The lower leg of a load-carrying exoskeleton is a telescope: a 20 mm tube slides in a 25 mm tube, and this part locks them at any length over 70 mm of travel. It is fixed for good to the lower end of the 25 mm tube. The inner tube has a lengthwise slot, 5.2 mm wide, on the side facing the wearer; an M5 screw 6 mm below the outer tube's end must run in it, to end the travel and keep the tube from turning. Standing on one leg puts 660 N along the tubes, and bending reaches about 60 N m. The wearer sets the length with a hex key, in dusty and damp halls. The firm needs 200 a year.

One piece has to hold one tube permanently and grip the other on demand. I split the job along its length. The upper end is a closed socket, 25.3 mm in bore and 28 mm deep, which is bonded to the outer tube. The lower end is a 31 mm tall clamping ring round the inner tube, bored 20.1 mm.

A 3.2 mm slit opens the ring lengthwise. A 1.2 mm saw cut above it, from the slit's side to 4 mm short of the axis, frees its two jaws from the socket, while its back stays joined; without that cut the closed part would hold the ring open. Two M5 screws, 14 mm apart, draw it shut through a lug on the side away from the wearer. At 4 kN each and a friction of 0.15 they hold about 2 × 0.15 × 8 = 2.4 kN, over three times the load.

The guide screw sits between socket and ring, where the wall is 6 mm thick and doesn't move when the clamp closes. Stress is low, so 6061 will do. It is milled upright from a block, then cross-drilled and slit.

CAD program (CadQuery, mm):

```python
"""Shank clamp. Z runs up the tubes and is 0 level with the knee's axis, so the outer tube ends at z = -300; Y points to the wearer. Sizes named _Y are heights along Z."""

import math
import cadquery as cq

BOND = 0.1
LEAD_IN = 0.5
TUBE_PLAY = 0.3  # on or in a tube as it is drawn
CLEAR = {3: 3.4, 4: 4.5, 5: 5.5, 6: 6.6}
COUNTERBORE = {3: 6.2, 4: 7.5, 5: 9.2}


def polar(radius, angle, centre=(0, 0)):
    return centre[0] + radius * math.cos(math.radians(angle)), centre[1] + radius * math.sin(math.radians(angle))


SEAM_DEPTH = 0.5
SLIT_W = 1.2
OUTER_D = 25
INNER_D = 20
OUTER_Y = (-300, -2)
CLAMP_Y, CLAMP_R, CLAMP_SPLIT_Y, CLAMP_GUIDE_Y, CLAMP_SCREW_Y, CLAMP_SCREW_Z, CLAMP_LUG_HALF = (-345, -272), 16, -313, -306, (-323, -337), 16, 11
CLAMP_GROOVE_Y = -283
CLAMP_GAP = 3.2

bottom, top = CLAMP_Y

clamp = (
    cq.Workplane("XY", origin=(0, 0, bottom))
    .circle(CLAMP_R)
    .extrude(top - bottom)
    .faces(">Z")
    .edges()
    .chamfer(1.5)
)
groove = (
    cq.Workplane("XY", origin=(0, 0, CLAMP_GROOVE_Y - SLIT_W / 2))
    .circle(CLAMP_R)
    .circle(CLAMP_R - SEAM_DEPTH)
    .extrude(SLIT_W)
)

# lugs, run into the round body by a hollow of radius 6.5 on each side
hollow = (CLAMP_LUG_HALF + 6.5, -14.5)
tangent = math.degrees(math.atan2(hollow[1], hollow[0]) + math.acos((CLAMP_R + 6.5) / math.hypot(*hollow)))
body_x, body_y = polar(CLAMP_R, tangent)
hollow_x, hollow_y = polar(6.5, tangent + 180, hollow)
lugs = (
    cq.Workplane("XY", origin=(0, 0, bottom))
    .moveTo(3 - CLAMP_LUG_HALF, -23)
    .lineTo(CLAMP_LUG_HALF - 3, -23)
    .tangentArcPoint((CLAMP_LUG_HALF, -20), relative=False)
    .lineTo(CLAMP_LUG_HALF, hollow[1])
    .tangentArcPoint((hollow_x, hollow_y), relative=False)
    .lineTo(body_x, body_y)
    .threePointArc((0, CLAMP_R), (-body_x, body_y))
    .lineTo(-hollow_x, hollow_y)
    .tangentArcPoint((-CLAMP_LUG_HALF, hollow[1]), relative=False)
    .lineTo(-CLAMP_LUG_HALF, -20)
    .tangentArcPoint((3 - CLAMP_LUG_HALF, -23), relative=False)
    .close()
    .extrude(CLAMP_SPLIT_Y - SLIT_W - bottom)
)
clamp = clamp.cut(groove).union(lugs)

# tube bores
outer_bore = cq.Workplane("XY", origin=(0, 0, OUTER_Y[0])).circle((OUTER_D + TUBE_PLAY) / 2).extrude(top - OUTER_Y[0])
inner_bore = cq.Workplane("XY", origin=(0, 0, bottom)).circle((INNER_D + BOND) / 2).extrude(top - bottom)
clamp = clamp.cut(outer_bore).cut(inner_bore)
clamp = clamp.faces(">Z").edges(cq.selectors.RadiusNthSelector(0)).chamfer(LEAD_IN)

# clamp screws and guide hole
screws = [(-CLAMP_SCREW_Z, y) for y in CLAMP_SCREW_Y]
heads = cq.Workplane("YZ", origin=(6, 0, 0)).pushPoints(screws).circle(COUNTERBORE[5] / 2).extrude(CLAMP_R - 6)
shanks = cq.Workplane("YZ").pushPoints(screws).circle(CLEAR[5] / 2).extrude(6)
threads = cq.Workplane("YZ").pushPoints(screws).circle(5 / 2).extrude(-CLAMP_R)
guide = cq.Workplane("XZ").center(0, CLAMP_GUIDE_Y).circle(5 / 2).extrude(-CLAMP_R)
clamp = clamp.cut(heads).cut(shanks).cut(threads).cut(guide)

# gap between the lugs, and the slit above them
gap = cq.Workplane("XY", origin=(0, -15, bottom)).rect(CLAMP_GAP, 30).extrude(CLAMP_SPLIT_Y - bottom)
slit = cq.Workplane("XY", origin=(0, -17, CLAMP_SPLIT_Y - SLIT_W)).rect(40, 26).extrude(SLIT_W)
clamp = clamp.cut(gap).cut(slit)

result = clamp
```
